- Backs a band of dry adhesive tape, by which a 1.7 g robot clings to walls as it rolls.
- The tape is 1.5 wide and 0.1 thick. It is wrapped on at 7.0 across and must touch the wall over its full width.
- Hub: rims 4.6 across, 1.6 wide, with a round groove of radius 0.71 that is 4.24 across at its bottom, in the hub's middle plane.
- The robot's side lies 1.0 from that plane.
- Each wheel is pulled off the wall with 0.09 N as it peels, and drives with up to 0.24 N.
- Forty a year; smooth, dry surfaces.

A standard O-ring would fit the groove, but its round back would press only the middle of the tape on the wall, and cling goes by the width that touches. So this tyre has two shapes in one section. Inside, it is a round bead of 1.42 that fills the groove. Outside, the flanks widen to a flat tread, 1.6 wide at 7.0 across, which backs the whole 1.5 band and stays 0.2 off the robot's side.

The bead measures 4.16 inside, so it stretches by 2% over the groove's bottom. That seats it, but doesn't surely drive it: 0.24 N at the tape's face, 7.2 across, asks 0.24 x 7.2 / 4.24 = 0.4 N at the groove's bottom, and at a friction of 0.5 the stretch holds about 0.3 N, less as the rubber relaxes. So the tyre is bonded in its groove with cyanoacrylate.

Nitrile rubber, pressed in a simple one-cavity mould, suits forty a year. The mould parts at the tread's edge and round the bead, which keeps flash out from under the tape. The tread's edges are rounded by 0.05.

The model, in build123d:

```python
"""Driven tyre."""

from build123d import *

TYRE_D, TYRE_CORD = 7, 1.42  # across the tread, and the bead's thickness
TREAD_WIDTH, TREAD_EDGE = 1.6, 0.05  # the flat tread backs the whole tape; its edges are rounded
BEAD_R = (TYRE_D - TYRE_CORD) / 2

bead, tread = TYRE_CORD / 2, TREAD_WIDTH / 2
with BuildPart() as tyre:
    with BuildSketch(Plane.XZ) as section:
        with BuildLine():
            ThreePointArc((BEAD_R, bead), (BEAD_R - bead, 0), (BEAD_R, -bead))
            Polyline((BEAD_R, -bead), (TYRE_D / 2, -tread), (TYRE_D / 2, tread), (BEAD_R, bead))
        make_face()
        fillet(section.vertices().group_by(Axis.X)[-1], TREAD_EDGE)
    revolve(axis=Axis.Z)

result = tyre.part
```
